A circuit breaker's toggle hangs from a cradle, which a latch holds. When a fault frees the latch, the cradle swings away and the contacts open, even if the handle is held.

Axes at the cradle's pin, latched: x toward the supply end, y away from the panel, mm.

- Pin 7 mm; sleeves on it leave 4.4 of width for the cradle.
- The toggle hangs on a 6 mm barrel at (-20, 12).
- The latch's hook, 4 thick, holds the cradle down at (-52, 0). It overlaps by 1.6, and its face slopes 4° down toward the pin. The load is about 300 N, greased.
- Freed, the cradle turns 20° clockwise and must stop on a 7 mm pin at (9, -11). Until it is reset it must keep the latch pushed back.
- To reset, a 6 mm pin, at (-5.9, 21.4) with the handle off, moves toward -x and drives the cradle back.
- 8,000 operations; 20,000 cradles a year.

The latch face decides how easily the breaker trips, so it must stay smooth and keep its edge. It carries 300 / (4 × 1.6) = 47 MPa at full overlap, and more as the hook slides off. I blank the cradle from 4 mm case-hardening steel, harden it and grind this face at its 4° slope. The hard skin resists wear, and the tougher core takes the blow at the end stop.

At 4 mm the plate has 0.4 mm of play between the sleeves. One flat outline does all the jobs:

- **Tail:** its end is an arc of 52 mm radius about the pin and runs about 23° down from the latch face. The cradle turns only 20°, so the arc stays in front of the hook and holds the latch back.
- **Toe:** a short straight edge beside the pin lands on the stop after 20°.
- **Horn:** the reset pin touches it 22 mm from the pivot. It extends to 26 mm, so the pin does not ride on its corner.

The holes are 0.1 mm larger than their pins.

CAD program (CadQuery, mm):

```python
"""Cradle. About its pin. The reset pin pushes the horn, the toe meets the stop pin, and the latch holds the tail's ground face."""

from math import asin, atan2, cos, degrees, dist, radians, sin
import cadquery as cq

LEVER_AT = (-8, 48)
CRADLE_AT = (19, 68)
HANGER_AT = (-1, 80)
STOP_AT = (28, 57)
OFF = -9
TRIP = 20
HARD_T = 4
PIN_D = 6
FRAME_PIN_D = 7
HOLE = 6.1
FRAME_HOLE = 7.1
HUB_R = 7.6
RESET_R = 46.5
RESET_ANGLE = 36
TAIL_R = 52
BITE_SLANT = 4


def toward(p, length, angle):
    return p[0] + length * cos(radians(angle)), p[1] + length * sin(radians(angle))


def bearing(p, q):
    return degrees(atan2(q[1] - p[1], q[0] - p[0]))


def less(p, q):
    return p[0] - q[0], p[1] - q[1]


ORIGIN = (0, 0)
RESET_AT = toward(LEVER_AT, RESET_R, 90 - OFF - RESET_ANGLE)
TAIL_TIP = toward(CRADLE_AT, TAIL_R, 180)


def outline(*corners):
    """A polygon; a corner's third number is its radius."""
    points = [c[:2] for c in corners]
    sketch = cq.Sketch().polygon(points + points[:1])
    for x, y, radius in (c for c in corners if len(c) == 3):
        sketch.vertices(cq.selectors.NearestToPointSelector((x, y, 0))).fillet(radius).reset()
    return sketch


stock = 0


def tangent(pin, d):
    return bearing(CRADLE_AT, pin) + degrees(asin(d / 2 / dist(CRADLE_AT, pin)))


horn, toe = tangent(RESET_AT, PIN_D), tangent(STOP_AT, FRAME_PIN_D) + TRIP
tip, hanger = less(toward(TAIL_TIP, stock, 90), CRADLE_AT), less(HANGER_AT, CRADLE_AT)

profile = (
    outline((*toward(ORIGIN, 8, horn), 1), (*toward(ORIGIN, 26, horn), 1.5), (hanger[0] - 3, hanger[1] + 7.5, 7), (*toward(tip, 5, -BITE_SLANT), 1), tip,
            (-TAIL_R - 4, tip[1] - 1), (-TAIL_R, -21), (-43, -20, 2), (-38, -7, 5), (-20, 2, 6), (-5, -HUB_R, 6), (6.5, -HUB_R, 3),
            (*toward(ORIGIN, 9, toe), 1), (*toward(ORIGIN, 16.5, toe), 1), (16.5, 0, 2), (8.5, 2.5, 3), (4, HUB_R, 4))
    .circle(TAIL_R, mode="i")
    .push([ORIGIN]).circle(FRAME_HOLE / 2, mode="s").reset()
    .push([hanger]).circle(HOLE / 2, mode="s").reset()
)
cradle = cq.Workplane("XY").placeSketch(profile).extrude(HARD_T / 2, both=True)

result = cradle
```
